On the lid of a pool robot's debris container, a hand-turned ring surrounds the water outlet. A piece is wanted that leads the water out through the ring and also keeps the ring on the lid.

Heights are from the tops of the lid's posts, all on one axis:
- Four polycarbonate posts, each 45° long, between diameters 64.6 and 70.6 mm.
- Below, the outlet tube ends at -4.8 mm, with a bore of 55.5 mm. Four lugs on it, which reach outward from a diameter of 60.4 mm, rise to -3.3 mm. All this belongs to the robot, stays behind when the lid is lifted and must not be touched.
- The ring has a bore of 68.4 mm and a ledge at +1.9 mm, out to 72.6 mm. Four slots, each 42° long, cut through the ledge and leave four pieces of it, each 48° long. The ring's top is at +3.6 mm. It must turn freely by 45°.
- The full container is carried by the ring: about 50 N.

Sunlight and chlorinated water. 30,000 a year.

The ring can only go on from above, so whatever holds it must be fitted after it. That makes this a separate piece, glued to the posts. I mould it in polycarbonate like the lid, so that one adhesive suits both sides.

A lip 1.5 mm thick and 72 mm across lies over the ring's ledge with 0.2 mm of play. It overlaps the four pieces of the ledge by 1.8 mm, over 192° in all, and ends flush with the ring's top.

Below the lip a 68 mm barrel stands inside the ring's bore, with 0.2 mm a side, and rests on the posts. A short spigot of 64.5 mm drops between the posts and centres the piece. The glued seat is about 177 mm², so 50 N pulls on it with 0.3 MPa on average. But the ledge pulls 1.95 mm outside the middle of the seat, which is 1.7 mm wide and 104 mm long in all. Without the piece's own stiffness, that adds 50 x 1.95 / (104 x 1.7² / 6) = 1.9 MPa at the outer edge. The adhesive must be chosen for about 2.2 MPa.

The bore starts at 54 mm, 0.5 mm above the outlet tube, and flares in an arc to 68 mm at the top, where it meets the lip. The mould parts under the lip.

The model, in CadQuery:

```python
"""Outlet funnel, turned about z. Heights count from the floor under the robot; the tops of the lid's posts are at POST_Z."""

import cadquery as cq

THIN_WALL = 2.5
RING_Z = (203, 216.5)
RING_BORE_R = 27
RING_FLARE_R = 34
RING_SLOT_R = 36.2
POST_R = (32.3, 35.3)
POST_Z = 212.9
FUNNEL_LIP_Z = 215
OUTLET_TOP_Z = 208.1

top, low, spigot = RING_Z[1], OUTLET_TOP_Z + 0.5, POST_R[0] - 0.05
funnel = (
    cq.Workplane("XZ")
    .moveTo(RING_BORE_R, low)
    .radiusArc((RING_FLARE_R, top), 8.5)
    .lineTo(RING_SLOT_R - 0.7, top)
    .lineTo(RING_SLOT_R - 0.2, top - 0.7)
    .lineTo(RING_SLOT_R - 0.2, FUNNEL_LIP_Z)
    .lineTo(RING_FLARE_R, FUNNEL_LIP_Z)
    .lineTo(RING_FLARE_R, POST_Z)
    .lineTo(spigot, POST_Z)
    .lineTo(spigot, POST_Z - 1)
    .lineTo(RING_BORE_R + THIN_WALL, low + 1)
    .lineTo(RING_BORE_R + THIN_WALL, low)
    .close()
    .revolve(360, (0, 0, 0), (0, 1, 0))
)

result = funnel
```
